Inside a robot's elbow this shaft links a gear wheel to the input of a strain-wave reducer while cables pass through its middle in a 40 mm sleeve that turns at another speed. Counting backward from the reducer's input face, which has a spigot of 55.96 by 3 mm and six M5 threads on a 73 mm circle, the wheel (57 mm bore, 114 mm across, to be pressed on, with six 7 mm holes on a 73 mm circle for a hexagon key) lies from 100 to 115 mm, and a ball bearing of 50 x 65 x 7 mm, which must locate the shaft both ways, from 123 to 130 mm. Torque peaks at 15 N m and speed at 2,300 rpm; 300 shafts a year are required.

The sleeve decides the size, not the torque. A 44 mm bore clears it by 2 mm all round, and in the 61 mm body 15 N m then causes less than 1 MPa. Plain C45, turned from hollow bar, will do.

The outside steps down toward the rear, 61, 57.07, 54 and 50.01 mm, so wheel and bearing both go on from behind, each against its own shoulder. Behind the bearing, a snap ring in a groove 1.6 mm wide holds the inner ring the other way.

At the front, a flange 84 mm across and 8 mm thick takes the six M5 screws, with a 56 mm recess for the reducer's spigot. The screw heads sit behind the flange and clear the body by 1.75 mm. They are tightened through the wheel's six holes, so the wheel must be pressed on with these in line with the flange's. The seats for wheel and bearing are held to within 0.03 and 0.035 mm of the recess, so that the teeth run true.

CAD program (CadQuery, mm):

```python
"""Drive shaft. z runs forward along its axis, and the reducer's input face lies at z = 140."""

import cadquery as cq

PRESS = 0.07  # a pressed seat is so much over the bore that goes on it
SEAT_GRIP = 0.01
CLEARANCE = {3: 3.4, 4: 4.5, 5: 5.5, 6: 6.6, 8: 9, 10: 11, 12: 13.5}  # ISO 273
EDGE = 0.5


def stepped(*run):
    """The corners (diameter, z) of a stepped shaft or bore, from z, diameter, z, diameter, ..., z."""
    return [(run[k], z) for k in range(1, len(run), 2) for z in (run[k - 1], run[k + 1])]


WHEEL_4_Z0, WHEEL_4_Z1 = 25, 40
BEARING_4, BEARING_4_Z = (50, 65, 7), 10
BEARING_4_END = BEARING_4_Z + BEARING_4[2]
SNAP_GROOVE = 1.6
SNAP_DEPTH = 0.6
SHAFT_GROOVE_D = BEARING_4[0] - 2 * SNAP_DEPTH
INPUT_4_FACE, INPUT_4_PILOT = 140, 56
INPUT_4_BOLTS, INPUT_4_BOLT_CIRCLE = 6, 73
WHEEL_4_BORE = 57

OUTSIDE = stepped(
    BEARING_4_Z - 3.5, BEARING_4[0] + SEAT_GRIP,
    BEARING_4_END, 54,
    WHEEL_4_Z0, WHEEL_4_BORE + PRESS,
    WHEEL_4_Z1, 61,
    INPUT_4_FACE - 8, 84,
    INPUT_4_FACE,
)
INSIDE = stepped(BEARING_4_Z - 3.5, 44, INPUT_4_FACE - 4, INPUT_4_PILOT, INPUT_4_FACE)

# Square outer edges are chamfered.
OUTER_EDGES = OUTSIDE[::2] + OUTSIDE[-1:] + INSIDE[:2] + INSIDE[-1:]


def is_outer(edge):
    return any(
        abs(2 * edge.radius() - d) < 1e-3 and abs(edge.Center().z - z) < 1e-3
        for d, z in OUTER_EDGES
    )


shaft = (
    cq.Workplane("XZ")
    .polyline([(d / 2, z) for d, z in OUTSIDE + INSIDE[::-1]])
    .close()
    .revolve(360, (0, 0, 0), (0, 1, 0))
    .edges("%CIRCLE")
    .filter(is_outer)
    .chamfer(EDGE)
)

# A groove round the shaft
groove = (
    cq.Workplane("XY", origin=(0, 0, BEARING_4_Z - SNAP_GROOVE))
    .circle(SHAFT_GROOVE_D)
    .circle(SHAFT_GROOVE_D / 2)
    .extrude(SNAP_GROOVE)
)
shaft = shaft.cut(groove)

# Clearance holes for cap screws
shaft = (
    shaft.faces(">Z")
    .workplane(origin=(0, 0, INPUT_4_FACE))
    .polarArray(INPUT_4_BOLT_CIRCLE / 2, 0, 360, INPUT_4_BOLTS)
    .hole(CLEARANCE[5])
)

result = shaft
```
